Copper fuse jaws lose their grip when warm, so each pair needs a spring round it. The jaws form a U of 0.8 mm copper, 5.6 mm wide and 11.9 mm over its outer faces, with bends of 1.6 mm outside radius. Taking the middle of the U's web thickness as zero, the jaws are straight up to at least 6.6 mm and then begin to bend. The spring should press each jaw with about 20 N near the top of that straight part when a 10.3 mm fuse cap is in.

There is little room: the housing's side walls stand 7.0 mm either side of the middle, and the seat, 0.2 mm under the web, has a groove 5.0 mm wide and 0.5 deep. Air in the box runs from -30 to +70 °C, and the current warms the jaws further. Four per holder makes 800,000 a year.

A plain U of 301 spring steel, 0.5 mm thick and 4.6 wide, drops into the 5.0 mm groove and straddles the jaws. Stainless strip needs no plating and keeps its force at temperatures where copper relaxes.

With a cap in, the legs lean in: they stand 0.17 mm clear of the jaws just above the bends and touch at the tips, 6.47 mm above the middle of the jaws' web. The force therefore lands near the top of the straight part. At its widest, just above the bends, the outside is 6.62 mm from the middle, which leaves 0.38 mm to the wall.

The bends have an inside radius of 2 mm, four thicknesses, so that hard strip doesn't crack. Web to web, they would cut 0.06 mm into the bends of the jaws, so the spring sits 0.08 mm lower. The groove leaves 0.2 mm for that at the housing's open side, but only just enough under the far bend, where the mould's draft raises its floor. The spring is sheared from narrow strip and formed tighter than it sits, and that difference makes the grip. A spring made to the shape in which it sits would not press at all, so the program draws it free, with each leg turned 6.6° further in about its foot. That brings each free tip 0.83 mm inward, which at about 23 N per mm gives some 19 N. The 20 N has to be gauged on made parts.

CAD program (build123d, mm):

```python
"""Clip spring, drawn free, as it is formed; a cap in the jaws spreads it."""

from build123d import *

CAP_D = 10.3
STRIP_T = 0.8
CLAMP_T = 0.5
CLAMP_W = 4.6
CLAMP_R = 2
CLAMP_L = 7.2
CLAMP_GAP = 0.25
CLAMP_DROP = 0.08  # the spring's web sits this far below the jaws' web, so that the bends clear each other
CLAMP_FREE = 6.6  # degrees that each leg is formed further in than it sits; 0 draws the spring as it sits


def bent(path, thickness, radius):
    """The section of a strip that is bent along its middle line, in the open sketch."""
    with BuildSketch() as shape:
        with BuildLine():
            FilletPolyline(*path, radius=radius + thickness / 2) if path[2:] else Line(*path)
        trace(line_width=thickness)
    add(shape.sketch)


def both_ways(path):
    """A path from the middle outward, with its mirror image."""
    return [(-a, *rest) for a, *rest in reversed(path)] + path


JAW_X = (CAP_D + STRIP_T) / 2
CLAMP_X, CLAMP_Z = JAW_X + (STRIP_T + CLAMP_T) / 2, -(STRIP_T + CLAMP_T) / 2 - CLAMP_DROP
CLAMP_FOOT = (CLAMP_X + CLAMP_GAP, CLAMP_Z)
CLAMP_TIP = tuple((Pos(CLAMP_FOOT) * Rot(Z=CLAMP_FREE) * Pos(-CLAMP_GAP, CLAMP_L)).position)[:2]
CLAMP_PATH = [CLAMP_FOOT, CLAMP_TIP]

with BuildPart() as spring:
    with BuildSketch(Plane.XZ):
        bent(both_ways(CLAMP_PATH), CLAMP_T, CLAMP_R)
    extrude(amount=CLAMP_W / 2, both=True)

result = spring.part
```
